- Turns the rotation of a ground, carbon-coated Tr8 × 2 screw into table travel, at up to 300 rpm, with vacuum grease.
- Datum: seat face on the housing, on the screw axis.
- Housing: 11 mm bore, 23 deep; M3 threads 10.5 to each side of the axis. The nut must centre itself on the screw before it is fixed.
- Table pocket round the outer end: 32.6 wide, roof 7.8 above the axis.
- The outer end is also the stage's hard stop. It meets a flat steel plate, and must stand 6 out from the seat with the M3 heads (5.5 × 3) below it.
- Thrust: 100 N working, 480 N in a stall, also on the stop.
- 10⁻⁷ hPa, 120 °C bake; 150 a year.

A sliding thread in vacuum wants a metal that runs well on a hard coated screw and gives off no gas, hence phosphor bronze. Barrel and bore are milled in one set-up. The thread is then cut on a lathe with the nut held by its barrel, so all three share an axis.

The thread runs through the whole 21 mm. Less the countersunk mouths, about nine full turns remain, with some 200 mm² of flank. A stall presses them with 480 / 200 = 2.4 MPa, and normal work with 0.5 MPa.

The 10.6 mm barrel has 0.2 mm clearance all round, and the 3.4 mm screw holes allow the same shift, so the nut settles on the screw. The flange is 32 × 15 × 6 mm. Its counterbores are 3.2 mm deep and keep the heads 0.2 mm below the stop face.

The model, in CadQuery:

```python
"""Drive nut."""

import math
import cadquery as cq

CLEAR = {2: 2.4, 3: 3.4, 4: 4.5}
EDGE = 0.4  # chamfer of outside edges
LEAD_IN = 0.3  # chamfer of bores, spigots and shaft ends
M3_CBORE_D = 6
LEAD = 2
GAP = 0.3  # how far the thread's cutter reaches inside the bore's wall
FLANGE_W, FLANGE_H, FLANGE_T, FLANGE_SCREW_Y, FLANGE_CBORE_H = 32, 15, 6, 10.5, 3.2
NUT_BODY_D = 10.6
NUT_BODY_L = 15
SCREW_D = 8
FLANK_ANGLE = 15
NUT_MINOR_D, NUT_MAJOR_D, NUT_MOUTH_D, THREAD_PLAY = 6, 8.5, 8.8, 0.1
FLANK_SLOPE = math.tan(math.radians(FLANK_ANGLE))


def section(points):
    """The half section of a round piece, from (radius, z) corners."""
    return cq.Workplane("XZ").polyline(points).close()


def thread_groove(root_d, mouth_d, play=0):
    """The room of one turn of a Tr8 x 2 groove, which starts on +x at z = 0."""
    pitch_d = SCREW_D - LEAD / 2
    root = (LEAD / 2 + play - abs(root_d - pitch_d) * FLANK_SLOPE) / 2
    mouth = root + abs(mouth_d - root_d) / 2 * FLANK_SLOPE
    path = cq.Wire.makeHelix(LEAD, LEAD, pitch_d / 2)
    return section([(root_d / 2, root), (mouth_d / 2, mouth), (mouth_d / 2, -mouth), (root_d / 2, -root)]).sweep(path, isFrenet=True)


def nut_flange(thickness):
    return cq.Workplane("XY").rect(FLANGE_W, FLANGE_H).extrude(-thickness).edges("|Z").chamfer(EDGE)


def nut_blank(flange, thickness, barrel):
    """A bronze nut Tr8 x 2: its flange below z = 0, its barrel above; both mouths are countersunk."""
    minor, mouth = NUT_MINOR_D / 2, NUT_MOUTH_D / 2
    core = (
        section([(0, -thickness), (mouth, -thickness), (minor, mouth - minor - thickness), (minor, barrel - mouth + minor), (mouth, barrel), (0, barrel)])
        .revolve(360, (0, 0, 0), (0, 1, 0))
        .rotate((0, 0, 0), (0, 0, 1), 45)
    )
    groove = thread_groove(NUT_MAJOR_D, NUT_MINOR_D - 2 * GAP, THREAD_PLAY).val()
    thread = (
        cq.Workplane("XY")
        .pushPoints([(0, 0, LEAD * (k + 0.5)) for k in range(-math.ceil(thickness / LEAD) - 2, math.ceil(barrel / LEAD) + 1)])
        .eachpoint(lambda loc: groove.moved(loc))
    )
    return (
        cq.Workplane("XY")
        .circle(NUT_BODY_D / 2)
        .extrude(barrel)
        .faces(">Z")
        .edges()
        .chamfer(LEAD_IN)
        .union(flange)
        .cut(core)
        .cut(thread)
    )


result = (
    nut_blank(nut_flange(FLANGE_T), FLANGE_T, NUT_BODY_L)
    .faces("<Z")
    .workplane(origin=(0, 0, -FLANGE_T))
    .pushPoints([(-FLANGE_SCREW_Y, 0), (FLANGE_SCREW_Y, 0)])
    .cboreHole(CLEAR[3], M3_CBORE_D, FLANGE_CBORE_H)
)
```
